The headstock of a tractor-mounted blossom thinner needs a horizontal rib along its foot, to carry load from the machine's bed out to the lower hitch.

Datum: middle of the headstock's rear face, at the rib's level.
- Welded to the rear face along its front edge.
- Ends between two hitch cheeks, whose inner faces are 333.5 mm either side. The space beyond them stays open for the tractor's links.
- Load: 12 kN fore and aft, from weight and a branch on the spindle, spread over the middle 310 mm.
- Two parking legs, 42.4 mm diameter, slide vertically through it at 285 mm either side, 31 mm behind the face. Their 48.3 mm sockets stand on it.
- A vertical rib stands on it, 147 to 155 mm to one side.
- Hands reach its edges; the deburring drum takes only 300 mm.
- 100 a year.

The rib works as a flat beam between the cheeks. With the load spread over 310 mm, the moment is 12 kN × (667/4 − 310/8) mm = 1,540 N m.

A plate 80 mm deep and 5 mm thick has 5 × 80² / 6 = 5,333 mm³, so the stress is about 290 MPa, even without help from the headstock's face, and S355 stays elastic. Half that depth would give four times as much. The 80 mm also carries the whole foot of the vertical rib and the leg sockets.

It is laser cut from S355 and stays flat. Its length of 666.7 mm leaves 0.15 mm at each cheek for fitting before welding, and nothing projects into the links' space.

The leg holes are 43.5 mm, 1.1 mm over the tube. They lie near the ends, where bending is small. The plate is too long for the drum, so its edges and the holes are brushed to 0.3 mm on both sides.

CAD program (build123d, mm):

```python
"""Sill. Origin in the middle of its front edge. It ends at the hitch lugs, so that the forks are open below."""

from build123d import *

HEAD_Y = 650
HEAD_T = 5
HEAD_BACK = HEAD_Y + HEAD_T
CAT1_SPAN = 683
LUG_T = 8
SILL_T = 5
SILL_W = 80
LEG_X = 285
LEG_Y = 686
LEG_D = 42.4
WELD_PLAY = 0.3  # of a piece in the hole in which it is welded
EDGE_BREAK = 0.3  # large plates whose cut edges a hand meets don't go in the tumbler, and are brushed on both sides
SHORT_EDGE = 30
SIDES = (-1, 1)


def rounded(corners, plane=Plane.XY):
    """An outline through corners (x, y[, radius])."""
    with BuildSketch(plane) as outline:
        Polygon(*[c[:2] for c in corners], align=None)
        for x, y, radius in (c for c in corners if len(c) == 3):
            fillet(outline.vertices().sort_by_distance((x, y, 0))[0], radius)
    return outline.sketch


def cut_edges(sheet, shortest=SHORT_EDGE):
    """Where a cut meets either side of the sheet; a chamfer runs on from there round the rounded corners."""
    faces = [(face, face.edges()) for face in sheet.faces()]
    square = lambda edge: abs(Vector.dot(*[face.normal_at(edge @ 0.5) for face, edges in faces if edge in edges])) < 0.5
    return sheet.edges().filter_by(lambda edge: edge.length > (SHORT_EDGE if edge.is_closed else shortest) and square(edge))


brushed = True

half = (CAT1_SPAN - WELD_PLAY) / 2 - LUG_T
with BuildPart() as sill:
    extrude(rounded([(half, 0), (half, SILL_W), (-half, SILL_W), (-half, 0)]), SILL_T)
    with Locations(*[(side * LEG_X, LEG_Y - HEAD_BACK) for side in SIDES]):
        Hole(LEG_D / 2 + 0.55)
    if brushed:
        chamfer(cut_edges(sill), EDGE_BREAK)

result = sill.part
```
